Our walker's control box hangs in front of two horizontal tubes, but the only flat surface to fix it to is a sheet apron behind them. Design the piece that bridges the gap, 150 a year.

Datum: the apron's front face, the machine's centreline, and a fixing height midway between the screw rows. The box's flat back is 44 mm ahead of the apron. It has M4 nuts 114 mm either side of centre, 12 mm above and below the fixing height. The apron has M5 nuts at 190 mm either side, 11 mm above and below. The upper tube's underside is 28.5 mm above the fixing height; below there is ample room.

The box is 280 mm wide and weighs about 3 kg. Its stop button, 109 mm ahead of the apron and 100 mm to one side of the centreline, may be struck downward with 100 N. The box must come off from the front as one unit.

A top-hat shape does the job in one piece: a web behind the box, two legs back between the tubes, and two feet on the apron. It is laser-cut from 3 mm 5052-H32, which bends well, then folded four times at 3 mm inside radius and powder-coated. No tooling is needed.

The strip is 45 mm high, so its top edge stays 6 mm under the upper tube. The web is about 300 mm wide, which puts the legs just outside the 280 mm box. The feet reach out to 203 mm from the centre, so their four M5 screws can be reached from the front beside the box. The web is screwed to the box first, from behind, with four M4.

The blow and the box's weight make about 14 N m at the apron. The button is off centre, so the near leg can take up to five sixths of the blow and half the weight, about 10.6 N m. Standing on edge it has 3 × 45² / 6 = 1,012 mm³, so its stress is about 10.5 MPa. The foot works harder: its screws sit 40 mm outboard of the leg, so the same moment twists it. That makes 3 × 10,600 / (45 × 3²) = 79 MPa in shear, against about 110 MPa at yield, so it holds. Each leg also has three 3.4 mm holes.

The part in CadQuery (millimetres):

```python
"""Box bracket. x: across from the centreline, y: backward, z: up from the fixing height. The apron's front face is at y = -349."""

import cadquery as cq

TUBE_D = 32
TUBE_R = TUBE_D / 2
CLEAR = {3: 3.4, 4: 4.5, 5: 5.5, 6: 6.6, 8: 9}
FRONT_Y = -365
BOX_AT = (0, -412, 893)
BOX_BACK = 15
GASKET_GAP = 2
BACK_T = 2
BRACKET_T = 3
BRACKET_H = 45
BRACKET_HALF = 203
BRACKET_WEB = 150
BRACKET_SCREWS = [(s * 114, z) for s in (-1, 1) for z in (-12, 12)]
BRACKET_FEET = [(s * 190, z) for s in (-1, 1) for z in (-11, 11)]
BRACKET_HOLES = [(-372 + 8 * k, 14) for k in (-1, 0, 1)]
BEND_R = 3  # inner radius


def both_halves(half):
    return [*half, *[(-x, *rest) for x, *rest in reversed(half)]]


APRON_Y = FRONT_Y + TUBE_R
BOX_REAR = BOX_BACK + GASKET_GAP + BACK_T
BRACKET_Y = BOX_AT[1] + BOX_REAR + BRACKET_T / 2

web_in = BRACKET_WEB - BRACKET_T / 2
web_out = BRACKET_WEB + BRACKET_T / 2
foot_y = APRON_Y - BRACKET_T
base_low = BRACKET_Y - BRACKET_T / 2
base_high = BRACKET_Y + BRACKET_T / 2

upper = both_halves([(-BRACKET_HALF, APRON_Y), (-web_in, APRON_Y), (-web_in, base_high)])
lower = both_halves([(-BRACKET_HALF, foot_y), (-web_out, foot_y), (-web_out, base_low)])

bracket = (
    cq.Workplane("XY")
    .polyline(upper + lower[::-1])
    .close()
    .extrude(BRACKET_H / 2, both=True)
)

# sheet bends: corner and radius
bends = both_halves([
    (-web_in, APRON_Y, BEND_R + BRACKET_T),
    (-web_out, foot_y, BEND_R),
    (-web_in, base_high, BEND_R),
    (-web_out, base_low, BEND_R + BRACKET_T),
])
for x, y, r in bends:
    bracket = bracket.edges("|Z").edges(cq.selectors.NearestToPointSelector((x, y, 0))).fillet(r)

screws = cq.Workplane("XZ", origin=(0, BRACKET_Y, 0)).pushPoints(BRACKET_SCREWS).circle(CLEAR[4] / 2).extrude(5, both=True)
feet = cq.Workplane("XZ", origin=(0, APRON_Y, 0)).pushPoints(BRACKET_FEET).circle(CLEAR[5] / 2).extrude(5, both=True)
holes = cq.Workplane("YZ").pushPoints(BRACKET_HOLES).circle(CLEAR[3] / 2).extrude(BRACKET_HALF, both=True)

result = bracket.cut(screws).cut(feet).cut(holes)
```
